- Two of these plates form a fork that holds the upper eye of a lift cylinder away from its post. The machine raises a cow.
- Datum: the cylinder's pin axis, horizontal, 19.9 mm pin.
- Post: flat outer face 108.8 mm from the datum, 76.2 mm wide, running on above and below.
- Cylinder eye: 32 mm wide, 44 mm across, centred between the two plates.
- The cylinder pushes straight up with at most 29.4 kN, shared by both plates. It turns very little on its pin.
- Wet barn air and slurry; the frame is coated after welding.
- 80 plates a year.

Each plate is a short cantilever with 14.7 kN at its tip, 108.8 mm from the post. That is 1.6 kN m at the weld, so the height belongs there and not at the pin. I make the root 108 mm high and taper it to a 24 mm radius nose round the pin.

In 9.53 mm plate the root has 9.53 x 108² / 6 = 18,500 mm³, and the stress is 86 MPa. The pin presses on its hole with 14,700 / (20 x 9.53) = 77 MPa. S355 carries both with room for weld flaws and shock.

The outline is cut by laser. The 20 mm hole is reamed only after the pair is welded on a spacer and the frame is coated, because heat would pull two finished holes out of line and the pin would bind. The pin has 0.1 mm of play, and a coat of 0.06 mm on the hole's wall would take 0.12 mm. The reamed hole is bare steel, so it is greased when the pin goes in.

The part in OpenSCAD (millimetres):

```openscad
// Long lug.

$fn = 96;

T10 = 9.53;
BIG = 76.2;
PIN_BORE = 20;
LUG_ROOT = 54;
LUG_R = 25;
PASSAGE = 800;
OUT_X = PASSAGE / 2 + BIG;
MID_RAM_X = 585;

eps = 0.01;


module lug(reach, root = LUG_ROOT) {
    r = LUG_R - 1;
    taper = atan((root / 2 - LUG_R) / (reach + LUG_R));
    // Corner arcs touch both the end face and the tapered sides
    arc_y = LUG_R - r / tan(45 + taper / 2);

    difference() {
        linear_extrude(T10, center = true)
            hull() {
                polygon([[-reach, -root / 2], [0, 0], [-reach, root / 2]]);
                for (y = [-arc_y, arc_y])
                    translate([LUG_R - r, y])
                        circle(r);
            }
        cylinder(d = PIN_BORE, h = T10 + 2 * eps, center = true);
    }
}


lug(MID_RAM_X - OUT_X, 2 * LUG_ROOT);
```
